Front support of a model drone on its launch rail. Another support places the drone lengthwise; this one only carries it and keeps it level.

Datum: the cradle's hinge line across the rail; x forward, z up, square to the rail.

- **Rail:** two mortises open to the front and toward the middle, each with floor at z −0.4, roof at z 1.0 and 1.0 mm of width inward from y ±6.8. They are 4.3 mm deep from a stop face at x −0.5.
- **Drone:** a round body 11.1 mm across, axis at z 18.6. Side lugs 1.2 mm long and high are centred at x 0.1 and reach y ±7.1. It is lowered from above.
- **Boosters:** fitted later; they need everything beyond y ±6.65 free beside the lugs.
- **Load:** 0.08 N over both lugs.
- **Look:** an open tubular frame, on indoor display.
- **Quantity:** 300 a year.

Only 1.1 mm lies between the drone's skin and the boosters, so each fork is a flat plate 0.85 mm thick, from 5.7 to 6.55 mm off centre. Its notch is 2.0 mm wide for the 1.2 mm lug. That leaves 0.4 mm before and behind, so the forks never fight the support that places the drone. A pad inside each fork follows the body's curve and gives the glue some area.

Two 1.3 mm posts carry the forks, tied by a web with a U-shaped throat, a rung and gussets.

Below, two tenons, 4.1 mm long, 0.9 mm wide and 1.2 mm high, slide into the mortises until their shoulders stop. They keep 0.2 mm of end room so that they don't bottom first.

It is printed in resin on its front with the tenons up. No support then touches a tenon, a shoulder or a notch floor, the faces that set the drone's height and angle.

CAD program (build123d, mm):

```python
"""Cradle, drawn from its hinge line.

LATCH_PROFILE, CRADLE_PIVOT_X, MORTISE_X, TENON_X and DRONE_AT give x along the rail, whose zero lies 39.8 mm behind that line.
"""

import math
from build123d import *

GAP = 0.1  # glue line on the outer side of each tenon, 0.2 in all across the pair, a push fit for prints; also between the forks' pads and the drone
END_ROOM = 0.2  # beyond the tips of the tenons, so that neither bottoms before the shoulders stop
LEAD_IN = 0.3  # chamfer on the tenons' tips, and widening on each side of the notches' mouths
WALL = 0.6  # free-standing plates, cheeks and ribs
THROUGH = 30  # reach of a cut that goes right through
BODY_R = 5.55
LUG_L = 1.2
LUG_H = 1.2
RAIL_Y = 8.6
BAR_W = 1.8
RAIL_INNER_Y = RAIL_Y - BAR_W
LATCH_PROFILE = [(32.4, -1.4), (33.6, -1.4), (34.5, -2.6), (35, -2.6), (35, 0.6), (34.7, 0.9), (32.7, 0.9), (32.4, 0.6)]  # x, z
LATCH_FRONT = max(x for x, _ in LATCH_PROFILE)
CRADLE_PIVOT_X = 39.8
MORTISE_X = (35.4, 39.3)
TENON_X, TENON_Z, TENON_H = LATCH_FRONT + END_ROOM, 0.3, 1.2  # the cradle's parallel tenons: tip, middle and height
DRONE_AT = (40.5, 0, 18.6)  # the nose joint's centre
CRADLE_X, CRADLE_TUBE_D, POST_Y, POST_TOP = 1.3, 1.3, 5.35, 14.7
CROSS_TUBE_D, RUNG_D, RUNG_Z = 1.25, 1.1, 11.1
HANGER_D, HANGER_Y, HANGER_Z = 1.2, 3.1, -5.8
WEB_X, WEB_Z, WEB_THROAT, WEB_SHOULDER_Z, WEB_KNEE, WEB_TIP = 1.9, 5.4, 6.3, 14.1, (2.9, 7.7), (5.85, 18)  # knee and tip: y, z
GUSSET = [(2.4, 0.55), (POST_Y, 0.55), (POST_Y, 3.6)]  # y, z
FORK_Y, FORK_T, FORK_R = 5.7, 0.85, 0.9
FORK_HEEL = [(0.3, 14.3), (2.3, 14.3)]  # its rounded lower corners: x, z
FORK_TINES = [(2.5, 16.4), (1.7, 18.6), (1.7, 20), (-1.5, 20), (-1.5, 17.8), (-0.2, 16.4)]
FORK_PLAY = 0.4  # before and behind each lug: the forks carry the drone, and its other support alone places it lengthwise
FORK_PAD_Z = 15.6  # from here up to the notch, each fork's inner face follows the fuselage and takes the glue
FORK_STRAP_W, FORK_STRAP = 0.8, [(FORK_Y, 11), (5.95, 11), (6.45, 12.1), (6.45, 14.6), (FORK_Y, 14.6)]  # down the post: y, z
PIVOT_BLOCK_H, PIVOT_BLOCK_T, PIVOT_BLOCK_FRONT, PIVOT_ROOT_L = 2, 0.9, 1.7, 1.4
LINK_T, LINK_TOP, LINK_R, LINK_PIN_D = 0.8, (1.05, -0.65), (0.85, 0.5), 0.7
SIDES = (1, -1)


def side_plane(y):
    """A sketch plane at y with x and z as its axes; its normal points to -y."""
    return Plane.XZ.offset(-y)


def square_to(at, way):
    return Plane(origin=at, z_dir=way)


def rod(a, b, d):
    a, b = Vector(a), Vector(b)
    return Solid.make_cylinder(d / 2, (b - a).length, square_to(a, b - a))


def cross_rod(x, y, z, d):
    """A rod across the middle plane, from -y to y."""
    return rod((x, -y, z), (x, y, z), d)


def tapered_lug(a, b, radii):
    """Two circles and the straight flanks between them."""
    a, b, (ra, rb) = Vector(a), Vector(b), radii
    along = (b - a).normalized()
    flanks = [along.rotate(Axis.Z, s * math.degrees(math.acos((ra - rb) / (b - a).length))) for s in SIDES]
    with BuildSketch() as lug:
        with BuildLine():
            ThreePointArc(a + flanks[0] * ra, a - along * ra, a + flanks[1] * ra)
            ThreePointArc(b + flanks[0] * rb, b + along * rb, b + flanks[1] * rb)
            for flank in flanks:
                Line(a + flank * ra, b + flank * rb)
        make_face()
    return lug.sketch


x, r = CRADLE_X, CRADLE_TUBE_D / 2
notch, mouth = LUG_L / 2 + FORK_PLAY, LUG_L / 2 + FORK_PLAY + LEAD_IN
shoulder_x = MORTISE_X[1] - CRADLE_PIVOT_X
with BuildPart() as left_side:
    add(rod((x, POST_Y, -r), (x, POST_Y, POST_TOP), CRADLE_TUBE_D))
    add(rod((x, HANGER_Y, 0), (x, HANGER_Y, HANGER_Z), HANGER_D))
    with BuildSketch(side_plane(FORK_Y)) as fork:  # fork, notched for the drone's lug
        Polygon(FORK_HEEL + FORK_TINES, align=None)
        fillet(fork.vertices().group_by(Axis.Y)[0], FORK_R)
        with Locations((DRONE_AT[0] - LUG_L / 2 - CRADLE_PIVOT_X, DRONE_AT[2] - LUG_H / 2)):
            flank = [(notch, 0), (notch, LUG_H), (mouth, LUG_H + WALL), (mouth, THROUGH)]
            Polygon(flank + [(-u, v) for u, v in flank[::-1]], align=None, mode=Mode.SUBTRACT)
    extrude(amount=-FORK_T)
    with BuildPart():  # glue pad inside the fork, behind the web
        extrude(fork.sketch, amount=FORK_Y / 2)
        with Locations((WEB_X - WALL, 0, FORK_PAD_Z)):
            Box(THROUGH, THROUGH, DRONE_AT[2] - LUG_H / 2 - FORK_PAD_Z, align=(Align.MAX, Align.CENTER, Align.MIN), mode=Mode.INTERSECT)
        add(rod((-THROUGH, 0, DRONE_AT[2]), (THROUGH, 0, DRONE_AT[2]), 2 * (BODY_R + GAP)), mode=Mode.SUBTRACT)
    with BuildSketch(Plane.YZ.offset(x)):
        Polygon(FORK_STRAP, align=None)
    extrude(amount=FORK_STRAP_W / 2, both=True)
    with BuildPart() as block:  # pivot block; behind its shoulder it runs on as a parallel tenon
        with BuildSketch(side_plane(RAIL_INNER_Y - GAP)):
            with Locations((shoulder_x, 0)):
                Rectangle(PIVOT_BLOCK_FRONT - shoulder_x, PIVOT_BLOCK_H, align=(Align.MIN, Align.CENTER))
            with Locations((shoulder_x, TENON_Z)):
                Rectangle(MORTISE_X[1] - TENON_X, TENON_H, align=(Align.MAX, Align.CENTER))
        extrude(amount=PIVOT_BLOCK_T)
        chamfer(block.faces().sort_by(Axis.X)[0].edges(), LEAD_IN)
    with Locations((PIVOT_BLOCK_FRONT, RAIL_INNER_Y - GAP, 0)):  # the block's root in the post
        Box(PIVOT_ROOT_L, RAIL_INNER_Y - GAP - POST_Y, PIVOT_BLOCK_H, align=(Align.MAX, Align.MAX, Align.CENTER))
    with BuildSketch(side_plane(POST_Y)):  # link and its boss
        add(tapered_lug(LINK_TOP, (x, HANGER_Z), LINK_R))
    extrude(amount=LINK_T / 2, both=True)
    add(rod((x, POST_Y - r, HANGER_Z), (x, POST_Y + r, HANGER_Z), CRADLE_TUBE_D))
    with BuildSketch(Plane.YZ.offset(x)):
        Polygon(GUSSET, align=None)
    extrude(amount=WALL / 2, both=True)
with BuildPart() as cradle:
    add(left_side.part)
    mirror(about=Plane.XZ)
    for y, z, d in ((POST_Y, 0, CROSS_TUBE_D), (POST_Y, RUNG_Z, RUNG_D), (HANGER_Y + r, HANGER_Z, CRADLE_TUBE_D), (POST_Y, HANGER_Z, LINK_PIN_D)):
        add(cross_rod(x, y, z, d))
    with BuildSketch(Plane.YZ.offset(WEB_X)):  # web with its U-shaped throat
        with BuildLine():
            Polyline((0, WEB_Z), (POST_Y, WEB_Z), (POST_Y, WEB_SHOULDER_Z), (WEB_TIP[0], WEB_SHOULDER_Z), WEB_TIP, WEB_KNEE)
            Spline(WEB_KNEE, (0, WEB_THROAT), tangents=(Vector(WEB_KNEE) - Vector(WEB_TIP), (-1, 0)))
            mirror(about=Plane.YZ)
        make_face()
    extrude(amount=-WALL)

result = cradle.part
```
